- Foot of a robot's turning turret: it joins the welded turret walls to the slewing bearing.
- Datum: the turret's axis and this part's underside.
- Below: a bearing spacer with a flat face from 129.6 to 205.6 mm diameter, and a spigot of 129.6 mm, 4 mm high. Eight M10 screws on a 170 mm circle, the first 22.5° from straight ahead.
- Fixed deck plate 1.5 mm below. The heads of its outer screws begin 180 mm from the axis and must stay in reach with the turret straight.
- Above, welded on: two side walls that carry the arm, each from 50 to 62.7 mm to its side of the axis and as long as the turret; front wall, outer face 118 mm ahead; rear wall, outer face 205 mm behind. Side covers end 150 mm to each side.
- A cable bundle passes up the middle.
- Loads: 2,200 N m of tilting, 520 N m of turning. Outdoors.
- 30 a year.

Tilting governs. On eight screws it gives 4 × 2,200 / (8 × 0.17) = 6.5 kN on the worst one, easy for an M10, so the plate has to be stiff more than strong. I mill it from 12.7 mm plate in 6061, which also welds to the walls.

The outline is two simple shapes in one. A rectangle, 323 × 300 mm, carries the walls and covers out to their outer faces. A disc of 352 mm runs past the front wall, so that most of that wall can be welded on both sides. It stops 4 mm short of the deck's screw heads. The inside corners where the two shapes meet have a radius of 6 mm, as the end mill leaves them.

The middle is bored to 130 mm. That fits over the bearing's spigot, which centres the turret, and leaves the cables a wide way up. The eight screw holes are 11 mm, plain, with the heads on top where a key reaches them.

CAD program (FreeCAD, mm):

```python
"""Turntable. The turret's axis is the z axis, and x points ahead. Heights count from the ground: the underside lies at z = 420.55."""

import math
import FreeCAD as App
import Part
from FreeCAD import Vector

T13 = 12.7
T19 = 19.05
CLEARANCE = {3: 3.4, 4: 4.5, 5: 5.5, 6: 6.6, 8: 9, 10: 11, 12: 13}
UP = Vector(0, 0, 1)


def polar(radius, angle):
    return radius * math.cos(math.radians(angle)), radius * math.sin(math.radians(angle))


def bolt_circle(d, count, start=0):
    return [polar(d / 2, start + k * 360 / count) for k in range(count)]


DECK_Z = 400
TURRET_X = 150
BASE_TOP = DECK_Z + T19
TABLE_D, TABLE_UNDER = 352, BASE_TOP + 1.5
RING_BORE = 130
TABLE_SCREWS = bolt_circle(170, 8, 22.5)
TURRET_REAR = -55
TURRET_FRONT = 268
TURRET_Y = 150


def upright_edges(shape):
    return [e for e in shape.Edges if e.BoundBox.ZLength > T13 / 2]


def eased(shape, radius):
    """The plate with its inside corners rounded, as an end mill leaves them."""
    # the inside corners lie where the disc's rim meets the rectangle's sides
    corners = [e for e in upright_edges(shape)
               if abs(math.hypot(e.CenterOfMass.x, e.CenterOfMass.y) - TABLE_D / 2) < 0.01]
    return shape.makeFillet(radius, corners)


def hole(d, x=0, y=0):
    """A cylinder that passes right through the table."""
    return Part.makeCylinder(d / 2, T13 + 2, Vector(x, y, TABLE_UNDER - 1))


disc = Part.makeCylinder(TABLE_D / 2, T13, Vector(0, 0, TABLE_UNDER))
disc.rotate(Vector(0, 0, 0), UP, 180)  # keeps the seam inside the rectangle

plate = Part.makeBox(TURRET_FRONT - TURRET_REAR, 2 * TURRET_Y, T13,
                     Vector(TURRET_REAR - TURRET_X, -TURRET_Y, TABLE_UNDER))
plate = plate.makeFillet(2, upright_edges(plate))

table = eased(disc.fuse(plate).removeSplitter(), 6)
table = table.cut([hole(RING_BORE)] + [hole(CLEARANCE[10], x, y) for x, y in TABLE_SCREWS])

result = table
Part.show(result)
```
